A 500 kg hoist lifts on a single fall of round-link chain. This part turns at 18 rpm and hauls that chain in or pays it out. Positions run along its axis from the chain's middle plane toward the gears.
- Chain: 6.3 mm wire, 19 mm pitch, links 21 mm wide. Both falls hang 24.2 mm from the axis on average.
- Worst load: 8.0 kN of pull and 172 N m.
- Two 6005 bearings, inner faces at ±14.5 mm.
- Driving gear: round 25 mm bore from 26.5 to 31 mm, which centres it, then a 21 mm hexagon bore to 53 mm; to be held lengthwise.
- A 12 mm shaft, 10 mm at the motor end, spins at 2,680 rpm along the same axis, right through; a 10 x 16 x 4 lip seal closes the gap round its 10 mm end.
- A guide with a 58.6 mm bore surrounds the chain. A 6 mm stripper plate reaches in to 13.4 mm from the axis.
- Ends of the room: -29 and 57.5 mm.
- Water and grit arrive with the chain.
- Yearly need: 5,000.

With a 19 mm pitch, four pockets put the falls 24.2 mm from the axis. Flat links lie in the pockets and upright ones in a groove 7.4 mm wide, which also leaves the stripper 0.7 mm a side.

Each pocket is 22 mm wide, for a link of 21 mm. Its ends rise at 40 degrees, steep enough to push the link and sloped enough to let it swing out past the teeth under load.

Wheel and shaft are one piece, bored 13 mm for the drive shaft. The hexagon is the weakest section in torsion: counting only the 20.9 mm circle inside its flats, 172,000 / 1,519 = 113 N/mm².

The 56 mm head is only 28 mm long on an 82.5 mm shaft, so a forged blank saves much of the turning. Gritty links slide in the pockets, which calls for a hard surface over a tough core: case-hardened 20MnCr5, with ground journals. A circlip groove beyond the hexagon holds the gear.

CAD program (FreeCAD, mm):

```python
"""Pocket wheel. Hollow, for the drive shaft; flat links lie in its pockets, upright ones in its groove"""

import math
import FreeCAD as App
import Part
from FreeCAD import Vector

WIRE = 6.3
PITCH = 19
LINK_W = 21
POCKETS = 4
FLAT_R = (PITCH + WIRE) / 2 + (PITCH - WIRE) / math.sqrt(2)  # a seated flat link from the axis
BEARINGS = {"6005": (25, 47, 12), "6003": (17, 35, 10), "6201": (12, 32, 10), "6002": (15, 32, 9), "6000": (10, 26, 8), "609": (9, 24, 7), "608": (8, 22, 7), "626": (6, 19, 6)}
GRIP = 0.01
JOURNAL_PLAY = 0.01
HOUSED = ("608", "626", "6201")  # these are pressed into their seats and slide on their journals; the others are pressed onto their shafts and slide into their seats
RELIEF, RELIEF_W = 0.4, 1.3  # for the grinding wheel, beside a journal's shoulder
SLIP_FIT = 0.03
CIRCLIPS = {10: (9.6, 1, 3.3, 1.8, 2.8), 12: (11.5, 1, 3.3, 1.8, 3.3), 20: (19, 1.2, 4, 2.6, 3.6)}  # DIN 471: groove, thickness, lug, back, gap
WHEEL_R, WHEEL_X, WHEEL_SHOULDER, GROOVE_R, GROOVE_W, GROOVE_ROOT, WHEEL_BORE = 28, 14, 31, 12.8, 7.4, 1.5, 13
POCKET_FLOOR, POCKET_L, POCKET_W, POCKET_ROOT = FLAT_R - WIRE / 2, PITCH + 2 * WIRE + 0.8, LINK_W + 1, 3
POCKET_FLANK = 40  # the ends of a pocket rise from its floor at this angle, and so stand 5 degrees off square to the chain's pull
SEAL_D = 16
SEAL_W = 4
SEAL_ROOT = 0.5
GUIDE_X = 14.5
WHEEL_END = GUIDE_X + BEARINGS["6005"][2]
OUTPUT_HEX = 21
HEX_PLAY = 0.12
OUTPUT_CORNERS = 24
OUTPUT_X, OUTPUT_END = 31, 53


def slope(degrees):
    return math.tan(math.radians(degrees))


def turned(*points):
    """Revolves an outline of (diameter, z) about z."""
    outline = [Vector(d / 2, 0, z) for d, z in points]
    face = Part.Face(Part.makePolygon(outline + outline[:1]))
    return face.revolve(Vector(0, 0, 0), Vector(0, 0, 1), 360)


def steps(start, *rounds, edge=0.4, inside=False):
    """The outline (diameter, z) of a shaft or a bore, from rounds of (diameter, end) or (diameter, end, chamfer).
    Edges that stand out are chamfered, but not those of a narrow groove."""
    out, way, points = -1 if inside else 1, math.copysign(1, rounds[-1][1] - start), []
    ends = [start, *[step[1] for step in rounds]]
    grooves = [k for k in range(1, len(rounds) - 1) if abs(ends[k + 1] - ends[k]) < 2.2 and rounds[k][0] < min(rounds[k - 1][0], rounds[k + 1][0])]
    for k, (d, end, *own) in enumerate(rounds):
        size = own[0] if own else edge
        for z, other, toward in ((ends[k], k - 1, 1), (end, k + 1, -1)):
            rise = (d - rounds[other][0]) * out if 0 <= other < len(rounds) else d
            if not size or rise <= 0 or other in grooves and rise < 3:
                points.append((d, z))
            else:
                points += [(d - 2 * size * out if rise > 2 * size else rounds[other][0], z), (d, z + size * way * toward)][::toward]
    return list(dict.fromkeys(points))


def hollow(outside, inside):
    return turned(*outside, *reversed(inside))


def rooted(part, radius, *circles):
    """Rounds a turned piece's edges at these (diameter, z)."""
    edges = [e for e in part.Edges if isinstance(e.Curve, Part.Circle)
             and any(abs(e.Curve.Radius - d / 2) < 1e-4 and abs(e.Curve.Center.z - z) < 1e-4 for d, z in circles)]
    return part.makeFillet(radius, edges)


def journal(name):
    bore = BEARINGS[name][0]
    return bore + (-JOURNAL_PLAY if name in HOUSED else GRIP)


def journal_to(name, shoulder):
    """The rounds of a journal that ends at a shoulder."""
    return (journal(name), shoulder - RELIEF_W), (BEARINGS[name][0] - RELIEF, shoulder)


def journal_from(name, shoulder):
    return (BEARINGS[name][0] - RELIEF, shoulder + RELIEF_W), (journal(name), shoulder + BEARINGS[name][2])


def circlip_groove(size, start):
    groove, thick, *_ = CIRCLIPS[size]
    return groove, start + thick + 0.1


def hexagon(part, flats, z0, z1, within):
    """Mills the flats of a hexagon along z on a round of the diameter within."""
    corner = flats / 2 / math.cos(math.radians(30))
    points = [Vector(corner * math.cos(math.radians(60 * k)), corner * math.sin(math.radians(60 * k)), z0) for k in range(6)]
    core = Part.Face(Part.makePolygon(points + points[:1])).extrude(Vector(0, 0, z1 - z0))
    ring = Part.makeCylinder(within / 2 + 0.5, z1 - z0, Vector(0, 0, z0)).cut(core)
    return part.cut(ring)


def pocket_wheel_outlines():
    outside = steps(-WHEEL_END, *journal_to("6005", -GUIDE_X), (WHEEL_SHOULDER, -WHEEL_X, 0), (2 * WHEEL_R, -GROOVE_W / 2, 0.8), (2 * GROOVE_R, GROOVE_W / 2),
                    (2 * WHEEL_R, WHEEL_X, 0.8), (WHEEL_SHOULDER, GUIDE_X, 0), *journal_from("6005", GUIDE_X), (BEARINGS["6005"][0] - SLIP_FIT, OUTPUT_X, 0.5),
                    (OUTPUT_CORNERS, OUTPUT_END), circlip_groove(20, OUTPUT_END), (20, OUTPUT_END + 3))
    return outside, steps(-WHEEL_END, (SEAL_D, -WHEEL_END + SEAL_W), (WHEEL_BORE, outside[-1][1], 0), inside=True)


def slot(x, length, width):
    """The outline of a slot along y, square to x."""
    r = width / 2
    a = length / 2 - r
    return Part.Wire([
        Part.LineSegment(Vector(x, -a, -r), Vector(x, a, -r)).toShape(),
        Part.Arc(Vector(x, a, -r), Vector(x, a + r, 0), Vector(x, a, r)).toShape(),
        Part.LineSegment(Vector(x, a, r), Vector(x, -a, r)).toShape(),
        Part.Arc(Vector(x, -a, r), Vector(x, -a - r, 0), Vector(x, -a, -r)).toShape(),
    ])


def pocket_form():
    """Stands on its floor, x = 0. Its ends slope, so that the flat links of a taut chain swing in and out past the teeth."""
    sections = []
    for rise in (0, WHEEL_R - POCKET_FLOOR):
        sections.append(slot(POCKET_ROOT + rise, POCKET_L - 2 * POCKET_ROOT + 2 * rise / slope(POCKET_FLANK), POCKET_W - 2 * POCKET_ROOT))
    core = Part.makeLoft(sections, True, True)
    return core.makeOffsetShape(POCKET_ROOT, 1e-4, inter=True)


pocket = pocket_form().translated(Vector(POCKET_FLOOR, 0, 0))
sheave = hollow(*pocket_wheel_outlines())
sheave = rooted(sheave, GROOVE_ROOT, (2 * GROOVE_R, -GROOVE_W / 2), (2 * GROOVE_R, GROOVE_W / 2))
sheave = rooted(sheave, SEAL_ROOT, (SEAL_D, SEAL_W - WHEEL_END))
sheave = hexagon(sheave, OUTPUT_HEX - HEX_PLAY, OUTPUT_X, OUTPUT_END, within=OUTPUT_CORNERS)
for k in range(POCKETS):
    sheave = sheave.cut(pocket.rotated(Vector(0, 0, 0), Vector(0, 0, 1), 360 / POCKETS * k))

result = sheave.removeSplitter()
Part.show(result)
```
